The little finger of a prosthetic hand senses touch. This part is its soft fingertip: it grips, and it passes the pressure to a thin sensor beneath. Measure from the finger's last joint, x toward the tip, y toward the palm.

- Seat on the finger: flat at y = 0.8, from x = 14.5 to the rounded tip at 28.5, about 13 mm wide.
- Sensor: a disc 7.6 mm across and 0.4 mm thick, centred at x = 22.7, at the bottom of a bed 1.6 mm deep and 8 mm across. Its tail runs back in a channel 5.8 mm wide and equally deep.
- Force: readings are wanted from 0.5 N, and the tip presses with up to 12.5 N.
- Limits: y = 8 and x = 30, so that the fist closes.
- Wet and greasy objects, daily wear.
- 12 a year.

Soft, grippy and proof against grease: NBR. The back is flat, so a two-plate mould parts there.

The sensor lies 1.2 mm below the seat, and a flat pad would never touch it. A puck 4.5 mm across therefore stands on the pad's back and ends 0.1 mm short of the disc; film fills the rest. Around it the back is hollowed 0.3 mm deep over 9.6 mm, so the rubber can sink and load the puck. If the puck took all of 12.5 N, it would press with 0.8 MPa. The bonded rim carries part of it, so the reading needs calibration.

Moulding alone can't give the puck its length. A force of 0.5 N sinks the rubber only some 0.02 mm, while errors of mould, bed and glue come to 0.1 mm. A puck drawn to touch could end with that gap, which keeps the sensor silent up to 2 or 3 N, or come out too long and press on the disc at rest. Drawn 0.1 mm short, it leaves 0 to 0.2 mm to fill, and each one is fitted. Before bonding, the pad is set dry on its seat, the tip pressed on a scale to only 50 g, or 0.5 N, and the puck packed with 4.5 mm discs of self-adhesive polyester film, 0.05 mm thick, until the sensor reads at that force, plus one disc for the glue. A firmer push would close the gap and hide it.

A small tongue behind the puck drops into the tail's channel and centres the pad while the bond sets.

Outside, the pad continues the finger's rounded shape, 0.2 mm proud and about 6 mm thick. Three chevron grooves, 0.7 mm wide and 0.5 mm deep, give wet objects an edge to catch on.

The part in CadQuery (millimetres):

```python
"""Short tip pad."""

import math
import cadquery as cq

SHORT = (35, 22, 35.5)
PAD_FROM = 14.5
PAD_FLOOR = 0.8
RIB_PITCH = 2.4
RIB_DEPTH = 0.5
SENSOR_T = 0.4
SENSOR_AHEAD = 0.7
TAIL_W = 5.4
BED_DEPTH = 1.6
PUCK_D = 4.5
PUCK_GAP = 0.1  # packed with film when the pad is fitted
PAD_HOLLOW = (9.6, 0.3)


def block(x0, x1, y0, y1, z0, z1):
    return cq.Workplane(origin=(x0, y0, z0)).box(x1 - x0, y1 - y0, z1 - z0, centered=False)


def section(x, y0, y1, z0, z1, fullness):
    """The outline across X at x. Its fullness is 2 for an ellipse."""
    y, z, edges = (y0 + y1) / 2, (z0 + z1) / 2, []
    power = 2 / fullness
    for way in (1, -1):
        fine = []
        for k in range(401):
            t = k * math.pi / 400
            across = math.copysign(abs(math.cos(t)) ** power, math.cos(t))
            up = math.sin(t) ** power if 0 < k < 400 else 0
            fine.append(cq.Vector(x, y + (y1 - y) * across, z + way * (z1 - z) * up))
        run = [0]
        for a, b in zip(fine, fine[1:]):
            run.append(run[-1] + (b - a).Length)
        points, i = [fine[0]], 0
        for k in range(1, 12):
            s = run[-1] * k / 12
            while run[i + 1] <= s:
                i += 1
            points.append(fine[i] + (fine[i + 1] - fine[i]) * ((s - run[i]) / (run[i + 1] - run[i])))
        points.append(fine[-1])
        tangents = [cq.Vector(0, 0, k * way * run[-1] / 12) for k in (1, -1)]
        edges.append(cq.Edge.makeSpline(points, tangents=tangents, parameters=list(range(13)), scale=False))
    return cq.Wire.assembleEdges(edges)


def dome(row, depth):
    """Rows that close an end over that depth."""
    x, y0, y1, z0, z1, n = row
    y, z = (y0 + y1) / 2, (z0 + z1) / 2
    return [
        (x + depth * (1 - math.sqrt(1 - f * f)), y + (y0 - y) * f, y + (y1 - y) * f, z + (z0 - z) * f, z + (z1 - z) * f, n)
        for f in (0.12, 0.2, 0.3, 0.4, 0.5, 0.6, 0.7, 0.8, 0.87, 0.93, 0.97, 1)
    ]


def even(rows, count):
    """Rows at even steps, on curves through the given ones that never overshoot."""
    steps = [math.hypot(b[0] - a[0], max(abs(v - u) for u, v in zip(a[1:5], b[1:5]))) for a, b in zip(rows, rows[1:])]
    rates = [[(v - u) / h for u, v in zip(a, b)] for a, b, h in zip(rows, rows[1:], steps)]
    slopes = [
        rates[0],
        *([2 * p * q / (p + q) if p * q > 0 else 0 for p, q in zip(a, b)] for a, b in zip(rates, rates[1:])),
        rates[-1],
    ]
    out = []
    for i in range(count):
        s, k = i * sum(steps) / (count - 1), 0
        while k < len(steps) - 1 and s > steps[k]:
            s, k = s - steps[k], k + 1
        t, h = s / steps[k], steps[k]
        out.append(tuple(
            (1 + 2 * t) * (1 - t) ** 2 * a + t * (1 - t) ** 2 * h * p + t * t * (3 - 2 * t) * b + t * t * (t - 1) * h * q
            for a, b, p, q in zip(rows[k], rows[k + 1], slopes[k], slopes[k + 1])
        ))
    return out


def body(rows, wall, end):
    """A smooth solid along X through rows (x, y0, y1, z0, z1, n), set in by wall. end: the depth of the dome there."""
    inset = []
    for k, r in enumerate(rows):
        a, b = rows[max(k - 1, 0)], rows[min(k + 1, len(rows) - 1)]
        sides = [
            r[i] + wall * math.hypot(1, (b[i] - a[i]) / (b[0] - a[0])) * (1 if i % 2 else -1)
            for i in range(1, 5)
        ]
        inset.append((r[0], *sides, r[5]))
    *rest, last = inset
    last = (last[0] - wall, *last[1:])
    rows = rest + dome(last, wall - end)[::-1]
    return cq.Solid.makeLoft([section(*r) for r in even(rows, 22)])


def end_body(length, wall):
    rows = [
        (-8, -6.6, 6.6, -6, 6, 4),
        (4, -8, 7, -6.1, 6.1, 3.6),
        (12, -8, 7, -6.3, 6.3, 3),
        (length - 6, -7, 6.6, -6.5, 6.5, 2.5),
        (length + 6.5, -6, 6.2, -6.3, 6.3, 2.3),
    ]
    return body(rows, wall, end=7.5)


outer = end_body(SHORT[1], -0.2)
inner = end_body(SHORT[1], RIB_DEPTH - 0.2)
start = PAD_FROM
end = SHORT[1] + 6.5
floor = PAD_FLOOR
sensor = SHORT[1] + SENSOR_AHEAD

vee = (
    cq.Workplane("XZ", origin=(start + 4.2, 12, 0))
    .polyline([(0, 0), (-4.5, 10), (-3.7, 10), (0.8, 0), (-3.7, -10), (-4.5, -10)])
    .close()
    .extrude(12 - floor - 1.2)
)

part = cq.Workplane(obj=outer).intersect(block(start + 0.1, end + 5, floor, 12, -12, 12))
for k in range(int((end - start - 5.5) / RIB_PITCH)):
    part = part.cut(vee.translate((k * RIB_PITCH, 0, 0)).cut(inner))

hollow = cq.Workplane("ZX", origin=(sensor, floor, 0)).circle(PAD_HOLLOW[0] / 2).extrude(PAD_HOLLOW[1])
puck = (
    cq.Workplane("ZX", origin=(sensor, floor - BED_DEPTH + SENSOR_T + PUCK_GAP, 0))
    .circle(PUCK_D / 2)
    .extrude(2)
)
tail = block(sensor - 7.6, sensor - 5.4, floor - 1, floor + 1, -TAIL_W / 2, TAIL_W / 2)

result = part.cut(hollow).union(puck).union(tail)
```
